This part drives a 31-tooth steel wheel in a solar tracker and must hold it with the motor off. The wheel is module 4, 20° pressure angle, 6° helix, 23.5 mm wide, with a pitch radius of 62.3 mm and a tip radius of 65.7 mm, 80 mm away. Put the datum on the worm axis, opposite the wheel's centre. Tapered bearings of 25 mm bore have their cone back faces at ±38 mm and end at ±57.25 mm. On the drive side a 25 mm lip seal runs from 59.75 to 64.75 mm. The gearmotor's 12 mm shaft comes in from that side to 34.5 mm, with a 4 x 4 x 28 key starting at 64 mm; it gives 45 N m at 2 rpm and holds 20 N m unpowered. The tunnel is 54 mm across and 84 mm long. The ratio is 31:1. Storm thrust is 93 kN. The mesh runs in EP grease with MoS2, at a friction of 0.11 to 0.15, and the yearly number is 2,000.

All 93 kN on one wheel tooth would mean 93,000 / (23.5 × 4 × 0.36) = 2,750 MPa at its root. So the worm is an hourglass that wraps the wheel and brings three or four teeth into the load. A ratio of 31:1 means one start, and the 6.5° lead locks at a friction above about 0.107. The grease's 0.11 leaves little to spare. Should friction fall to 0.10, a storm turns the worm with 93 × 17.7 × (0.114 − 0.10 / cos 20°) = 12 N m, which the gearmotor still holds.

It is turned from 42CrMo4. A narrow blade generates the thread, which is then hardened, superfinished and lapped with its wheel; the journals are ground. The core at the throat is 27 mm, at most 93,000 / 577 = 161 MPa from thrust alone. Bending is worse. The thrust acts 17.7 mm off the axis, the teeth push the worm away with 93 × tan 20° = 34 kN, and the bearings' load centres are 82 mm apart, so one bearing takes 34 / 2 + 93 × 17.7 / 82 = 37 kN sideways. With three teeth sharing, the core is 29.3 mm at the outer one, 28.5 mm from that load centre: 37,000 × 28.5 / 2,475 = 426 MPa, or 564 MPa with the thrust there. Quenched and tempered 42CrMo4 of this size yields at 650 MPa, so the worm holds.

Its bearings fall short. A 32205 B takes 73 kN of static thrust, not 93 kN, and with the side load it sees 0.5 × 37 + 0.6 × 93 = 74 kN against a static rating of 44 kN, so a storm can dent its races. No tapered bearing of 25 mm bore cures this in the 19.25 mm of width given: even the steeper 31305 is rated for only 40 kN against 0.5 × 37 + 0.4 × 93 = 56 kN. So the brief can't be met as it stands, and the lead engineer must choose between two ways before the worm is made. The first is larger bearings: 31307, on 35 mm journals with shoulders of about 44 mm in place of the 34 mm necks, are rated for 67 kN against the same 56 kN. Their 80 mm cups must sit further out to clear the wheel, in a wider case, and the longer worm's bending must be worked out again. The case also grows in height, from 68 mm round 52 mm cups to about 68 + 28 = 96 mm, or 48 mm to each side of the worm axis. The mounting faces lie only 45 mm from that axis on the azimuth stage and 50 mm on the elevation stage, so both flanges must stand out further. The second is to keep the 32205 B and let the tracker carry fewer panels, so that a storm brings no more than 55 kN: 55 × (0.5 × 37 / 93 + 0.6) = 44 kN. Only the first can hold the 93 kN. Until the choice is made, the model keeps the brief's 25 mm journals, with 34 mm necks, for the 32205 B, and no worm should be made from it.

The 46 mm crest falls away on a cone to 36 mm at the ends, so the last turn, which also bears, keeps a blunt edge. Flanks are eased beyond 1.25 turns each way to let teeth in and out gently. The 12 mm bore is 37 mm deep, and a relief groove ends the broached keyway.

The model, in build123d:

```python
"""Worm. Enveloping worm, one start, right hand: its flanks are conjugate to the helical teeth, and three or four bear along a line, with 700 MPa at the rated torque."""

import math
from itertools import accumulate
from build123d import *

CENTRE_DISTANCE = 80
PRESS = 0.02
LEAD_IN, SEAT_FILLET = 0.5, 0.8
DRILL_POINT = 140
MODULE, TEETH, HELIX, PRESSURE_ANGLE = 4, 31, 6, 20
PITCH_R = MODULE * TEETH / 2 / math.cos(math.radians(HELIX))
TIP_R = PITCH_R + 0.85 * MODULE
THROAT_R = PITCH_R - 0.75 * MODULE
WHEEL_LEAD = 2 * math.pi * PITCH_R / math.tan(math.radians(HELIX))
BACKLASH = 0.06  # at the pitch circle: 0.06 degrees as drawn, 0.09 as cut and about 0.12 once lapped, against the 0.15 allowed
END_RELIEF, FULL_TURNS = 0.1, 1.25  # the flanks bear fully for so many turns each way, then fall back to ease the teeth in and out
GROOVE_FLOOR, FLOOR_EASE, GROOVE_HEIGHT = TIP_R + 0.7, 0.9, 11
THREAD_END, CREST_END, THREAD_TURNS = 31, 17, 5  # the crest falls away on a flat cone, so that the last turn, which bears, keeps a blunt edge
WORM_D, WORM_END_D, WORM_NECK_D, WORM_DRIVE_END = 46, 36, 34, 65
INPUT_D, INPUT_DEPTH = 12, 37  # keyed 12 mm input, DIN 6885 key 4 x 4
INPUT_KEY, INPUT_KEYWAY_TO, INPUT_KEYWAY_LENGTH, INPUT_RELIEF = (4, 4, 28), 7.8, 31, 3
WORM_BEARING = (25, 52, 19.25, 18, 15, 16, 21)  # 32205 B, the steep series: 73 kN of static thrust, short of the storm's 93 kN
JOURNAL_D, WORM_BORE, WORM_BEARING_WIDTH = WORM_BEARING[:3]
WORM_CONE = 38
WORM_CUP = WORM_CONE + WORM_BEARING_WIDTH
DOWN = (Align.CENTER, Align.CENTER, Align.MAX)


def section(*corners, plane=Plane.XZ):
    """An outline through corners; a third value is a chamfer or, if negative, a radius."""
    with BuildSketch(plane) as sketch:
        with BuildLine():
            Polyline(*[corner[:2] for corner in corners], close=True)
        make_face()
        for u, v, size in (corner for corner in corners if len(corner) == 3):
            vertex = sketch.vertices().sort_by_distance((u, v, 0))[0]
            chamfer(vertex, size) if size > 0 else fillet(vertex, -size)
    return sketch.sketch


def point_of(d):
    return d / 2 / math.tan(math.radians(DRILL_POINT / 2))


def drilled(d, depth):
    """A blind hole with the drill's point, at the current locations."""
    Cylinder(d / 2, depth, align=DOWN, mode=Mode.SUBTRACT)
    with Locations((0, 0, -depth)):
        Cone(0, d / 2, point_of(d), align=DOWN, mode=Mode.SUBTRACT)


def tooth_half_angle(radius):
    """Half the angle that a wheel tooth spans at this radius."""
    transverse = math.atan(math.tan(math.radians(PRESSURE_ANGLE)) / math.cos(math.radians(HELIX)))
    local = math.acos(min(PITCH_R * math.cos(transverse) / radius, 1))
    return math.degrees(math.pi / 2 / TEETH + math.tan(transverse) - transverse - math.tan(local) + local)


def groove_floor(turns):
    return CENTRE_DISTANCE - GROOVE_FLOOR * math.cos(FLOOR_EASE * 2 * math.pi * turns / TEETH)


def swept(side, radius, turns, past):
    """Where along the worm a tooth's flank meets a point of the groove that has turned past the middle plane by an angle, in radians."""
    play = BACKLASH / 2 + END_RELIEF * max(abs(turns) - FULL_TURNS, 0) ** 2
    tooth = (2 * math.pi * turns - past) / TEETH + 2 * math.pi * radius * math.sin(past) / WHEEL_LEAD + side * play / PITCH_R
    reach, angle = CENTRE_DISTANCE - radius * math.cos(past), tooth
    for _ in range(6):
        angle = tooth + side * math.radians(tooth_half_angle(reach / math.cos(angle)))
    return reach * math.tan(angle)


def flank(side, radii, turns):
    """The envelope of the helical tooth, as z at rising radii; it never overhangs."""
    reached = [max(side * swept(side, radius, turns, math.radians(past)) for past in range(-44, 45, 2)) for radius in radii]
    return [side * z for z in accumulate(reached, max)]


def groove_section(turns):
    radii = [groove_floor(turns) + GROOVE_HEIGHT * k / 9 for k in range(10)]
    with BuildSketch(Plane.XZ.rotated((0, 0, 360 * turns))) as groove:
        with BuildLine():
            low, high = (Spline(*zip(radii, flank(side, radii, turns))) for side in (-1, 1))
            Line(low @ 0, high @ 0)
            Line(low @ 1, high @ 1)
        make_face()
    return groove.sketch


def worm_section(stock=0):
    """The hourglass blank between its journals; stock is left on the journals for grinding."""
    journal, neck = (JOURNAL_D + PRESS) / 2 + stock, WORM_NECK_D / 2
    with BuildSketch(Plane.XZ) as blank:
        add(section((0, 1 - WORM_CUP), (journal, 1 - WORM_CUP, 1 + stock), (journal, -WORM_CONE, -SEAT_FILLET), (neck, -WORM_CONE, LEAD_IN), (neck, -THREAD_END, -0.8),
                    (WORM_END_D / 2, -THREAD_END), (WORM_D / 2, -CREST_END), (WORM_D / 2, CREST_END), (WORM_END_D / 2, THREAD_END), (neck, THREAD_END, -0.8),
                    (neck, WORM_CONE, LEAD_IN), (journal, WORM_CONE, -SEAT_FILLET), (journal, WORM_DRIVE_END, 1 + stock), (0, WORM_DRIVE_END), plane=Plane.XY))
        with Locations((CENTRE_DISTANCE, 0)):
            Circle(THROAT_R, mode=Mode.SUBTRACT)
    return blank.sketch


steps = 10
with BuildPart() as worm:
    revolve(worm_section(), Axis.Z)
    for half_turn in range(-THREAD_TURNS, THREAD_TURNS):
        loft([groove_section((half_turn + k / steps) / 2) for k in range(steps + 1)], mode=Mode.SUBTRACT)
    with Locations((0, 0, WORM_DRIVE_END)):
        CounterSinkHole(INPUT_D / 2, INPUT_D / 2 + LEAD_IN, INPUT_DEPTH - 2, 90)
        drilled(INPUT_D - 0.2, INPUT_DEPTH)
        Box(INPUT_KEYWAY_TO, INPUT_KEY[0], INPUT_KEYWAY_LENGTH, align=(Align.MIN, Align.CENTER, Align.MAX), mode=Mode.SUBTRACT)
    with Locations((0, 0, WORM_DRIVE_END - INPUT_KEYWAY_LENGTH)):
        Cylinder(INPUT_KEYWAY_TO + LEAD_IN, INPUT_RELIEF, align=DOWN, mode=Mode.SUBTRACT)

result = worm.part
```
